- Seal the joint between a motor's frame and its terminal box against dust and hosing, to IP55.
- Positions are (along the motor, up) from the centre of the frame's pad, in mm.
- The pad is 58 x 57.6 with a 50 x 49.6 opening for the motor's leads, which pass within 17 mm to each side of its centre.
- Four M4 screws hold the box from inside, at (±24, −5) and (±24, 15). Bosses of 5 mm radius surround them and cut into the opening.
- The box's flat floor covers 62.9 x 58.9. Its four metal feet stand on the bosses, between 19 and 24 mm to each side of the centre. They hold the floor 0.8 mm off the pad and carry the earth, so nothing may lie under them.
- 3,000 a year. Traces of gear oil are likely; the pad's temperature is still to be measured.

- **Squeeze:** the feet fix the gap at 0.8 mm, so 1 mm sheet is pressed by 20% however hard the screws are tightened. Tightening can't make up for thin sheet either: common 1 mm sheet varies by about 0.2 mm, and at 0.8 mm it would not be pressed at all. Sheet of 1 ±0.1 mm must be ordered; it is pressed by 11 to 27%.
- **Opening, 48.6 x 49.6 mm:** its side edges lie 24.3 mm from the centre, 0.3 mm clear of the feet. Rubber under a foot would break the earth path and lift the box.
- **Screws on the dry side:** the edge runs through the four 4.2 mm screw holes and leaves them as notches, open to the inside. Rubber passes outside every screw, so water has no way in along the threads.
- **Sealing width on the pad:** 4 mm on all four sides, and 2.9 mm beside the notches.
- **Making it:** a flat outline of 62 x 57.6 mm, cut from 1 ±0.1 mm NBR sheet with a steel-rule die. NBR stands water and gear oil, and is normally good to about 100 °C, to be compared with the measured pad.

CAD program (build123d, mm):

```python
"""Box gasket."""

from build123d import *

GASKET_SHEET = 1
FIN_PITCH = 7
FIN_TIP = 1.6
PAD = (58, 8 * FIN_PITCH + FIN_TIP)
PAD_WALL = 4
BOX_SCREW_U = 24
BOX_SCREWS = [(u, v) for u in (-BOX_SCREW_U, BOX_SCREW_U) for v in (-5, 15)]

with BuildPart() as gasket:
    with BuildSketch():
        RectangleRounded(PAD[0] + 4, PAD[1], 2)
        RectangleRounded(2 * BOX_SCREW_U + 0.6, PAD[1] - 2 * PAD_WALL, 3, mode=Mode.SUBTRACT)
        with Locations(*BOX_SCREWS):
            Circle(2.1, mode=Mode.SUBTRACT)
    extrude(amount=GASKET_SHEET)

result = gasket.part
```
